Front corner light for a garden robot, right side, 30,000 a year. One 5 mm LED has to light the whole window softly.

Datum: the LED's axis, which points straight forward; x runs outward, z up, in mm. The LED goes in from behind and starts about 17 behind the cover's outer skin.

The window in the cover has its corners at (-40, -8), (48, -9), (80, -3), (95, 17), (91, 43), (78, 19), (48, 11) and (-34, 7), with rounded edges. The skin there is 2.8 thick and curved; square to it is roughly the direction 0.45 outward, 1 forward, 0.6 up. The piece is fitted from inside the cover and must not stand proud of it.

It meets rain, a hose, sun and the odd branch.

The light has to be soft, so this is a lens in white PC, which also stands up to branches. The grade must be UV-stabilised, as plain PC yellows and turns brittle in the sun. Injection moulding forms lens and flange in one shot.

The lens follows the cover's skin, sunk 0.2 mm below it, and is a tray 4 mm deep with walls 2 mm thick, open to the back. It fills the window with a narrow gap all round. Behind the cover a flange 1.3 mm thick reaches 2.5 mm past the window's edge. It gives the adhesive a seat all round, with a 0.1 mm bond line.

White PC softens light but carries it hardly any distance sideways. An LED straight behind the lens would make a bright spot a few centimetres wide, and the window's outer end, 95 mm from the LED's axis, would stay dark. So a light guide in clear PC, a second moulding, lies in the tray. It is a piece of its own: the program's result is the lens, and the guide is built beside it as guide.part. It is glued to a small pad near each end, with air between it and the lens elsewhere. It is 6 mm deep along the mould's pull, which is about 4 mm square to its face. It runs along the whole window but for the last 10 mm or so of the outer point, which gets its light from the guide's end.

On the guide's back a round socket, 8.4 mm across, takes the LED in a 5.2 mm bore 8 deep, in the place and direction that the brief gives. Ahead of the bore a notch with two faces at 45° turns the light to both sides. Clear PC reflects all light that strikes its surface from inside at more than 39° from square. An LED with a 15° beam meets the notch at 40° to 50°, so the LED has to be of that kind. What strays outside the beam passes through the notch and lights the patch ahead of it. A fine texture on the guide's back, denser toward both ends, turns the light forward. The socket points straight forward, as does the pull of both moulds, so neither sloping piece needs a slide.

A lit sample has to show that the window is even.

The part in CadQuery (millimetres):

```python
"""Right light: a white lens, with room for the clear light guide that is glued into it.

The origin is the robot's, not the LED's: x to the right from its middle, y forward from the front axle, z up from the ground.
The LED's axis lies at x = 112, z = 125, and its socket opens at y = 174.
"""

import math
import cadquery as cq

WALL = 2.8
GLUE = 0.1  # bond line
SHOULDER = [(0, -507, 227), (60, -501, 225), (110, -480, 218), (146, -443, 205), (177, -390, 197), (186, -300, 199), (189, -200, 202), (196, -123, 206), (218, -60, 228),
            (227, 12, 241), (229, 76, 216), (229, 119, 168), (226, 141, 124), (211, 156, 113), (170, 180, 112), (89, 207, 112), (0, 215, 112)]
RIDGE = [(0, -493, 239), (54, -487, 237), (97, -466, 231), (113, -425, 229), (118, -376, 229), (122, -296, 229), (126, -200, 229), (142, -122, 231), (177, -58, 243),
         (196, 10, 250), (199, 70, 227), (199, 106, 190), (195, 125, 164), (182, 138, 149), (153, 158, 141), (84, 190, 138), (0, 200, 136)]
VALLEY = [(0, -481, 241), (47, -476, 240), (83, -457, 236), (98, -421, 235), (103, -374, 235), (107, -295, 235), (111, -200, 235), (119, -120, 231), (128, -55, 223),
          (133, 8, 212), (132, 62, 192), (129, 96, 175), (124, 119, 163), (116, 136, 155), (102, 152, 151), (60, 178, 147), (0, 187, 145)]
HOOD = [(0, -468, 242), (38, -464, 242), (66, -447, 240), (80, -416, 240), (85, -372, 240), (88, -295, 240), (90, -200, 240), (92, -120, 238), (92, -52, 230),
        (90, 8, 217), (86, 60, 198), (82, 92, 183), (77, 114, 172), (70, 132, 165), (60, 146, 160), (36, 164, 155), (0, 172, 153)]
SPINE = [(0, -468, 242), (0, -458, 243), (0, -441, 244), (0, -413, 245), (0, -370, 245), (0, -295, 245), (0, -200, 245), (0, -120, 243), (0, -52, 235),
         (0, 8, 222), (0, 60, 202), (0, 92, 187), (0, 114, 176), (0, 132, 168), (0, 146, 163), (0, 161, 157), (0, 172, 153)]
LIGHT_PLAN = [(72, 117, 2), (160, 116, 40), (192, 122, 18), (207, 142, 20), (203, 168, 1), (190, 144, 25), (160, 136, 60), (78, 132, 3)]  # x, z
LIGHT_PLANE = ((72, 198, 125), (0.45, 1, 0.6))  # a point and the normal
LIGHT_TAB = (71, 122)
GUIDE_PADS = [(81, 124), (200, 152)]  # x, z
UP, RIGHT = cq.Vector(0, 0, 1), cq.Vector(1, 0, 0)


def tan(degrees):
    return math.tan(math.radians(degrees))


def outline(corners, grow=0):
    """A closed wire through corners (x, y, radius), anticlockwise, moved outward by grow."""
    points, arcs, ends = [cq.Vector(x, y, 0) for x, y, r in corners], [], []
    for k, point in enumerate(points):
        come, go = (point - points[k - 1]).normalized(), (points[(k + 1) % len(points)] - point).normalized()
        turn = math.atan2(come.cross(go).z, come.dot(go))
        out = (come + go).cross(UP).normalized()
        corner = point + out * (grow / math.cos(turn / 2))
        radius = max(corners[k][2] + math.copysign(1, turn) * grow, 0.3)
        run = radius * abs(math.tan(turn / 2))
        ends.append((corner - come * run, corner + go * run))
        middle = corner - out * math.copysign(radius * (1 / math.cos(turn / 2) - 1), turn)
        arcs.append(cq.Edge.makeThreePointArc(ends[k][0], middle, ends[k][1]))
    edges = []
    for k, arc in enumerate(arcs):
        edges += [arc, cq.Edge.makeLine(ends[k][1], ends[(k + 1) % len(ends)][0])]
    return cq.Wire.assembleEdges(edges)


def heading(row, j):
    before = row[j - 1] if j else cq.Vector(-row[1].x, row[1].y, row[1].z)
    after = row[j + 1] if j + 1 < len(row) else cq.Vector(-row[-2].x, row[-2].y, row[-2].z)
    return ((row[j] - before).normalized() + (after - row[j]).normalized()).normalized()


def blend(lines):
    """Smooth faces through a row of curves."""
    return cq.Solid.makeLoft([cq.Wire.assembleEdges([line]) for line in lines]).Faces()


def skin(creases, foot, draft, depth, spine, smooth):
    """A symmetric body: a drafted wall up to the first crease, ruled facets from crease to crease, the last `smooth` of them blended, and a crown over the spine. depth sinks all faces."""
    rows = [[cq.Vector(*p) for p in row] for row in creases]
    steps = [sum((row[j + 1] - row[j]).Length for row in rows) / len(rows) for j in range(len(rows[0]) - 1)]
    knots = [sum(steps[:j]) for j in range(len(steps) + 1)]
    plan = [cq.Vector(p.x, p.y, 0) for p in rows[0]]
    outward = [heading(plan, j).cross(UP) for j in range(len(plan))]
    rows = [[p + (out * tan(draft) - UP) * (p.z - foot) for p, out in zip(rows[0], outward)], *rows]
    crown = [cq.Vector(*p) for p in spine]
    sunk = [[] for _ in rows]
    for i, row in enumerate(rows):
        for j, p in enumerate(row):
            way, rise = heading(row, j), (rows + [crown])[i + 1][j] - p
            below = way.cross(p - rows[i - 1][j]).normalized() if i > 1 else outward[j]
            above = way.cross(rise).normalized() if i and rise.Length > 1 else below
            sunk[i].append(p - (above + below) * (depth / (1 + above.dot(below))))

    def curve(row, side, ends=None):
        points = [cq.Vector(side * p.x, p.y, p.z) for p in row]
        return cq.Edge.makeSpline(points, ends or [RIGHT * side, RIGHT * -side], parameters=knots, scale=False)

    right, left = ([curve(row, side) for row in sunk] for side in (1, -1))
    faces = [cq.Face.makeFromWires(cq.Wire.assembleEdges([right[0], left[0]]))]
    for lines in (right, left):
        faces += [cq.Face.makeRuledSurface(a, b) for a, b in zip(lines, lines[1:len(lines) - smooth])]
        faces += blend(lines[-smooth - 1:])
    middle = [sunk[-1][0], *(crown[j] - RIGHT.cross(heading(crown, j)) * depth for j in range(1, len(crown) - 1)), sunk[-1][-1]]
    ends = [(crown[1] - crown[0]).normalized() * 0.1, (crown[-1] - crown[-2]).normalized() * 0.1]
    faces += blend([left[-1], curve(middle, 1, ends), right[-1]])
    return cq.Solid.makeSolid(cq.Shell.makeShell(faces)).fix()


def hull(depth=0):
    """Roof, fenders and nose."""
    return cq.Workplane(obj=skin([SHOULDER, RIDGE, VALLEY, HOOD], 60 - depth, 1, depth, SPINE, 2))


def light_window(grow=0, draft=0.8):
    """Drawn along y; it widens toward the front by the draft."""
    (x0, y0, z0), normal = LIGHT_PLANE
    plane = cq.Plane((x0, y0, z0), (normal[1], -normal[0], 0), tuple(-n for n in normal))
    corners = []
    for x, z, r in LIGHT_PLAN:
        p = plane.toLocalCoords(cq.Vector(x, y0 - normal[0] * (x - x0) - normal[2] * (z - z0), z))
        corners.append((p.x, p.y, r))
    wires = [outline(corners, grow + tan(draft) * (y + 2)).moved(cq.Location((0, y, 0)) * plane.location) for y in (-20, 30)]
    return cq.Workplane(obj=cq.Solid.makeLoft(wires, True))


inside = hull(WALL + 1.4)
lens = light_window(-0.2, -0.8).intersect(hull(0.2)).cut(inside)

tab = cq.Workplane("XY").box(10, 70, 5).edges("|Y").fillet(0.3).translate((LIGHT_TAB[0], 185, LIGHT_TAB[1]))
flange = light_window(2.5, 0.8).union(tab)
lens = lens.union(flange.intersect(hull(WALL + GLUE)).cut(inside))

# Room of the light guide, and the pads that it is glued to
lens = lens.cut(light_window(-2.2, -0.8).intersect(hull(WALL - 0.6)))
pads = cq.Workplane("XZ", origin=(0, 100, 0)).pushPoints(GUIDE_PADS).circle(3 / 2).extrude(-120)
lens = lens.union(pads.intersect(hull(WALL / 2)).cut(hull(WALL - GLUE)))

result = lens
```
